To take off a prosthetic hand, the wearer grasps this ring at the wrist, pushes it 1.8 mm towards the elbow against a 20 N spring, and turns it 20°. Distances run back from the hand's base face. Inside the ring sits a hardened steel sleeve, 41.04 mm in diameter, from 1.3 to 11.5 mm, which must move with it; the spring presses on the sleeve's rear end. An M3 stop screw, threaded in the sleeve, enters from outside at 9 mm. Five plastic grips, 8.5 mm wide and 72° apart, each have two 2.3 mm pegs, at 4 and 11 mm; the screw stands 20° from one of them. A 36 mm spindle runs inside the ring and the sleeve, from 0.5 mm back. A fixed disc of 40.8 mm lies at 15.4 to 16.4 mm and a fixed cap begins at 16.7 mm. The ring sees sweat and knocks. Plan for 300 a year.

The ring only carries the wearer's grasp and passes it to the steel sleeve, so 6061 aluminium does, turned and anodised against sweat.

Its bore is 41 mm, a light press on the sleeve. A lip at the front, 1 mm thick and 38 mm in bore, stops the sleeve, so the spring presses it home and the fit need not hold the 20 N alone. The lip clears the spindle by 1 mm a side. Behind the sleeve the same bore surrounds most of the spring. As the ring is pushed back, it slides over the 40.8 mm disc with 0.1 mm a side.

The ring is 14.3 mm long and keeps 0.3 mm to the hand. Pushed back 1.8 mm, it still clears the cap by 0.3 mm.

At 47.5 mm outside, the wall is 3.25 mm, enough for peg holes 2 mm deep that do not break through. They are 2.5 mm wide, with room for adhesive. The stop screw passes a plain 3.1 mm hole between two grips.

CAD program (FreeCAD, mm):

```python
"""Coupling ring. Z points towards the hand, whose base face is at Z = -1."""

import math
import FreeCAD as App
import Part
from FreeCAD import Vector


def polar(r, angle, z=0):
    return Vector(r * math.cos(math.radians(angle)), r * math.sin(math.radians(angle)), z)


KEYS = 5
KEY_PEGS = (-5, -12)
KEY_ANGLES = [k * 360 / KEYS for k in range(KEYS)]
RING_D, RING_Z, SLEEVE_D, SLEEVE_Z = 47.5, (-15.6, -1.3), 41, (-12.5, -2.3)
DOG_ANGLE = -52
DOG_Z = -10


def half_section():
    """The ring's section, with a lead-in chamfer on each outer edge."""
    outer, sleeve, lip = RING_D / 2, SLEEVE_D / 2, (SLEEVE_D - 3) / 2
    bottom, top = RING_Z
    shoulder = SLEEVE_Z[1]
    points = [
        (outer - 0.4, bottom),
        (outer, bottom + 0.4),
        (outer, top - 0.4),
        (outer - 0.4, top),
        (lip + 0.2, top),
        (lip, top - 0.2),
        (lip, shoulder + 0.2),
        (lip + 0.2, shoulder),
        (sleeve, shoulder),
        (sleeve, bottom + 0.4),
        (sleeve + 0.4, bottom),
    ]
    corners = [Vector(r, 0, z) for r, z in points]
    return Part.Face(Part.makePolygon(corners + corners[:1]))


def drilled(at, along, d, depth, through=False):
    """The room that a hole takes from its mouth, with its drill point."""
    # The drill starts 1 mm outside the ring
    room = Part.makeCylinder(d / 2, depth + 1, at - along, along)
    if through:
        return room
    return room.fuse(Part.makeCone(d / 2, 0, 0.3 * d, at + along * depth, along))


ring = half_section().revolve(Vector(0, 0, 0), Vector(0, 0, 1), 360)

holes = [drilled(polar(RING_D / 2, a, z), polar(-1, a), 2.5, 2) for a in KEY_ANGLES for z in KEY_PEGS]
holes.append(drilled(polar(RING_D / 2, DOG_ANGLE, DOG_Z), polar(-1, DOG_ANGLE), 3.1, 4, through=True))

result = ring.cut(holes)
Part.show(result)
```
